To cut hair off the sweeping roller of a robot vacuum cleaner, the owner lifts the roller out and pulls the bearing off its free end by hand, so that bearing needs a holder that drops into the housing and cannot turn there. Measured along the roller's axis from the holder's inner face, a 3 mm steel pin reaches 7 mm in and runs in a sintered bush of 3 x 6 x 4 mm that starts at the face; the housing's pocket is open below, 14.4 mm wide and 8.7 mm long at its mouth, with walls that close in by 0.15 mm each up to its ceiling 7 mm above the axis, where its corners have 0.6 mm radii, and a rib of the clip-on guard bears 7 mm below the axis, 3.4 to 5 mm along. The roller turns at 1,100 rpm in dust and hair, a jam loads the bearing with up to 7 N, and 100,000 holders a year are needed.

Seven newtons ask little of the material, so the cap is a small ABS moulding. A 14 mm square fills the height between ceiling and rib and cannot turn, and 1.5 mm corner radii help it into the pocket. The edges of its outer end have a 0.3 mm chamfer: left sharp, the top one would bite 0.08 mm into the radius at the end of the pocket's ceiling.

The bush is pressed into a 5.96 mm hole, 4 mm deep. Beyond it the hole narrows to 4 mm, which makes a shoulder for the bush and lets the pin pass. The cap is 8.4 mm long, so the pin's end stays 1.4 mm inside it and never rubs on the housing.

A solid block of this size would sink as it cools. An 11.2 mm square recess in the outer end leaves walls of about 1.4 mm. If it were only 3 mm deep and stopped behind the bush, the first 5.4 mm of the cap would stay solid, 4 mm thick at the flats and about 6.3 mm at the corners, and would still sink, just where the rib bears. So the recess runs on round the bush to 1.4 mm from the inner face, 7 mm deep in all, and leaves the bush in a boss of 8.8 mm diameter, whose wall is about 1.4 mm too, as is the shoulder behind the bush. The sides and the boss taper by 0.6 degrees toward the outer end, so the cap leaves its mould easily.

The model, in build123d:

```python
"""Bearing cap."""

from build123d import *

DRAFT = 0.6
TIGHT = 0.04
CAP, CAP_Y = 14, (-89.6, -81.2)


def figure(points, r=0):
    with BuildSketch() as sketch:
        Polygon(*points, align=None)
        if r:
            fillet(sketch.vertices(), r)
    return sketch.sketch


def slab(x0, x1, y0, y1, r=0, grow=0):
    (x0, x1), (y0, y1) = sorted((x0, x1)), sorted((y0, y1))
    return figure([(x0 - grow, y0 - grow), (x1 + grow, y0 - grow), (x1 + grow, y1 + grow), (x0 - grow, y1 + grow)], r)


def square(size, r=0, at=(0, 0)):
    return slab(at[0], at[0], at[1], at[1], r, size / 2)


def discs(d, *places):
    with BuildSketch() as sketch:
        with Locations(*(places or [(0, 0)])):
            Circle(d / 2)
    return sketch.sketch


def prism(outline, start, end, draft=DRAFT, plane=Plane.XY):
    """The outline drawn from start to end along the plane's normal, narrowing by its draft."""
    with BuildPart() as drawn:
        extrude(outline, abs(end - start), dir=(0, 0, 1), taper=draft)
    solids = [solid if solid.center().Z * (end - start) > 0 else solid.mirror(Plane.XY) for solid in drawn.solids()]
    return Part(solids).moved(plane.location * Pos(0, 0, start))


def pad(*sizes, **words):
    add(prism(*sizes, **words))


def pocket(*sizes, **words):
    add(prism(*sizes, **words), mode=Mode.SUBTRACT)


def drill(d, places, start, end, plane=Plane.XY):
    pocket(discs(d, *places), start, end, 0, plane)


length = CAP_Y[1] - CAP_Y[0]
with BuildPart() as cap:
    pad(square(CAP, 1.5), 0, length)
    chamfer(cap.edges().group_by(Axis.Z)[-1], 0.3)  # clears the radius at the end of the pocket's ceiling
    pocket(square(CAP - 2.8, 0.6), length, 1.4)
    pad(discs(8.8), 1.4, 5.4)  # a boss for the bush
    drill(6 - TIGHT, [(0, 0)], 0, 4)
    drill(4, [(0, 0)], 0, length)

result = cap.part
```
